Side wall for the equipment box on a robot's back. x runs inward from its outer face, y rearward from the frame post's rear face, z up from the box floor's top.

The post has M6 slot nuts at x 15, z 14 and 168, and a 4 mm dowel at z 94. A mast plate rests on the wall at z 278 (M5 at x 13, y 92 and 243). A rear panel closes at y 263 (M4 at x 13, z 46, 100, 258). The floor takes M4 at x 13, y 40 and 243. Ahead of y 72, stay below z 186. A chamber slides out rearward between z 116 and 252, to within 7 mm of x 0.

A circuit board lies at x 10, with M3 holes at y 75 and 215, z 26 and 120. A 16 mm sensor sits at y 238, z 201. Mast pushes pull 410 N on the upper post screw. Disinfectant drips. 100 a year.

Post, mast plate, panel and floor all meet this wall square, so it is one sheet with a 24 mm flange on each of four sides. 5052-H32 aluminium, 2 mm thick, bends at an inside radius of 2 mm without cracking. The corners are relieved so that the flanges don't collide.

The rear flange would block the chamber, so it is left out between z 116 and 252. That gap also lets a driver reach the upper post screw; an 11 mm hole in the remaining flange does so for the lower one. The front upper corner is stepped away at y 72 and z 186.

A 4.2 mm hole hangs the wall on the post's dowel while the M6 screws go in. Clinch nuts in the flanges take the M4 and M5 screws, as 2 mm is too thin for threads. An M4 clinch nut needs 6.9 mm to the sheet's edge, or the edge bulges and the nut grips less. At z 258 the rear flange's top nut would be only 6 mm from the flange's end at z 252, so it sits at z 259, with 7 mm. The panel's designer is asked to move the panel's top holes up by 1 mm to match, and also the rubber switch edge that is stuck on above them, as the screws' heads would otherwise come within 0.2 mm of it. The opposite wall, which the same panel closes, needs its top nut at z 259 too. Clinched standoffs hold the board. Tumbling takes off the sharp edges, and powder coat keeps disinfectant off the metal. The threads and the holes for dowel and sensor are masked, as powder 0.1 mm thick would take up all of the dowel's 0.2 mm of play.

The model, in FreeCAD:

```python
"""Left box side. x is as in the brief; the post's rear face is at y = 150, and the box floor's top at z = 374."""

import math

import FreeCAD as App
import Part
from FreeCAD import Vector

CLEAR = {3: 3.4, 4: 4.5, 5: 5.5, 6: 6.6, 8: 9}  # ISO 273, medium
STANDOFF_D = 4.2
CLINCH = {3: (4.2, 6.3, 1.5), 4: (5.4, 7.9, 2), 5: (6.4, 8.7, 2)}  # self-clinching nuts: shank, body, height
SONAR_HOLE = 16
POST = 30
POST_X, POST_Y = 103, 135
BOARD_EDGE = 5
FOG_BOARD, FOG_BOARD_AT = (150, 104), (295, 447)
BOX_HALF, BOX_Z, BOX_Y, BOX_T, TONGUE_Z = 118, (372, 660), (220, 415), 2, 560
BOX_FLANGE = 24
MAST_PLATE_T = 8
BOX_SCREW_X, BOX_POST_SCREWS = 105, (388, 542)
BOX_DOWEL_Z = 468
SIDE_SONAR = (388, 575)
BOX_TOP_SCREWS, BOX_BACK_SCREWS, BOX_FLOOR_SCREWS = (242, 393), (420, 474, 633), (190, 393)  # the top back nut keeps 7 from its flange's end
BOX_WAY = (490, 626)  # between these heights the back flanges let the fog chamber slide out
UP = Vector(0, 0, 1)
RIGHT = Vector(1, 0, 0)
REAR = Vector(0, 1, 0)
WAYS = {"x": RIGHT, "y": REAR, "z": UP}


def shifted(points, centre):
    return [(x + centre[0], y + centre[1]) for x, y in points]


def both(half):
    return (-half, half)


def place(point, level, axis):
    """A point at a level of an axis. Its two coordinates are the other two axes, in the order x, y, z."""
    u, v = point
    return {"x": Vector(level, u, v), "y": Vector(u, level, v), "z": Vector(u, v, level)}[axis]


def push(wire, span, axis):
    """Extrudes a closed wire over a span of an axis."""
    return Part.Face(wire).extrude(WAYS[axis] * (span[1] - span[0]))


def rods(d, points, span, axis="z"):
    return [Part.makeCylinder(d / 2, span[1] - span[0], place(p, span[0], axis), WAYS[axis]) for p in points]


def folded(middle, thickness, span, axis):
    """Sheet along a middle line, bent at an inside radius of one thickness."""
    start, corner, end = [place(p, span[0], axis) for p in middle]
    u = (start - corner).normalize()
    v = (end - corner).normalize()
    diagonal = (u + v) * math.sqrt(0.5)
    centre = corner + (u + v) * (1.5 * thickness)
    half, inside, outside = thickness / 2, thickness, 2 * thickness
    section = Part.Wire([
        Part.makeLine(start - v * half, centre - v * outside),
        Part.Arc(centre - v * outside, centre - diagonal * outside, centre - u * outside).toShape(),
        Part.makeLine(centre - u * outside, end - u * half),
        Part.makeLine(end - u * half, end + u * half),
        Part.makeLine(end + u * half, centre - u * inside),
        Part.Arc(centre - u * inside, centre - diagonal * inside, centre - v * inside).toShape(),
        Part.makeLine(centre - v * inside, start + v * half),
        Part.makeLine(start + v * half, start - v * half),
    ])
    return push(section, span, axis)


def corners(size):
    return [(x, y) for x in both(size[0] / 2 - BOARD_EDGE) for y in both(size[1] / 2 - BOARD_EDGE)]


POST_BACK = POST_Y + POST / 2
BOX_IN = (BOX_Z[0] + BOX_T, BOX_Z[1] - MAST_PLATE_T)  # heights between floor and mast plate


def fog_standoffs():
    return shifted(corners(FOG_BOARD), FOG_BOARD_AT)


def box_side():
    """The right side, with x = 0 on its outer face, and flanges for post, mast plate, back and floor."""
    half, bend, relief = BOX_T / 2, 2 * BOX_T, 3 * BOX_T
    (low, high), front, back = BOX_IN, POST_BACK, BOX_Y[1] - BOX_T
    screw, post_screw, step = BOX_SCREW_X - BOX_HALF, POST_X - BOX_HALF, BOX_Y[0] + BOX_T
    root = relief + BOX_T

    outline = [(front + bend, low + bend), (back - bend, low + bend), (back - bend, high - bend), (step, high - bend), (step, TONGUE_Z), (front + bend, TONGUE_Z)]
    plate = push(Part.makePolygon([place(p, -BOX_T, "x") for p in outline + outline[:1]]), (-BOX_T, 0), "x")
    flanges = [folded([(-half, front + root), (-half, front + half), (-BOX_FLANGE, front + half)], BOX_T, (low + bend + 1, TONGUE_Z), "z")]
    for span in ((low + bend + 1, BOX_WAY[0]), (BOX_WAY[1], high - bend - 1)):
        flanges.append(folded([(-half, back - root), (-half, back - half), (-BOX_FLANGE, back - half)], BOX_T, span, "z"))
    flanges.append(Part.makeBox(BOX_T, bend, BOX_WAY[1] - BOX_WAY[0] - 2 * BOX_T, Vector(-BOX_T, back - bend, BOX_WAY[0] + BOX_T)))
    flanges.append(folded([(-half, high - root), (-half, high - half), (-BOX_FLANGE, high - half)], BOX_T, (step, back - bend - 1), "y"))
    flanges.append(folded([(-half, low + root), (-half, low + half), (-BOX_FLANGE, low + half)], BOX_T, (front + bend + 1, back - bend - 1), "y"))
    part = plate.multiFuse(flanges).removeSplitter()

    holes = rods(CLEAR[6], [(post_screw, z) for z in BOX_POST_SCREWS], (front, front + BOX_T), "y")
    holes += rods(11, [(post_screw, BOX_POST_SCREWS[0])], (back - BOX_T, back), "y")  # a driver reaches the post's screw
    holes += rods(CLINCH[4][0], [(screw, z) for z in BOX_BACK_SCREWS], (back - BOX_T, back), "y")
    holes += rods(CLINCH[5][0], [(screw, y) for y in BOX_TOP_SCREWS], (high - BOX_T, high))
    holes += rods(CLINCH[4][0], [(screw, y) for y in BOX_FLOOR_SCREWS], (low, low + BOX_T))
    holes += rods(STANDOFF_D, [(post_screw, BOX_DOWEL_Z)], (front, front + BOX_T), "y")
    holes += rods(SONAR_HOLE, [SIDE_SONAR], (-BOX_T, 0), "x")
    holes += rods(STANDOFF_D, fog_standoffs(), (-BOX_T, 0), "x")
    return part.cut(holes)


def make_left_box_side():
    return box_side().mirror(Vector(0, 0, 0), RIGHT)


result = make_left_box_side()
Part.show(result)
```
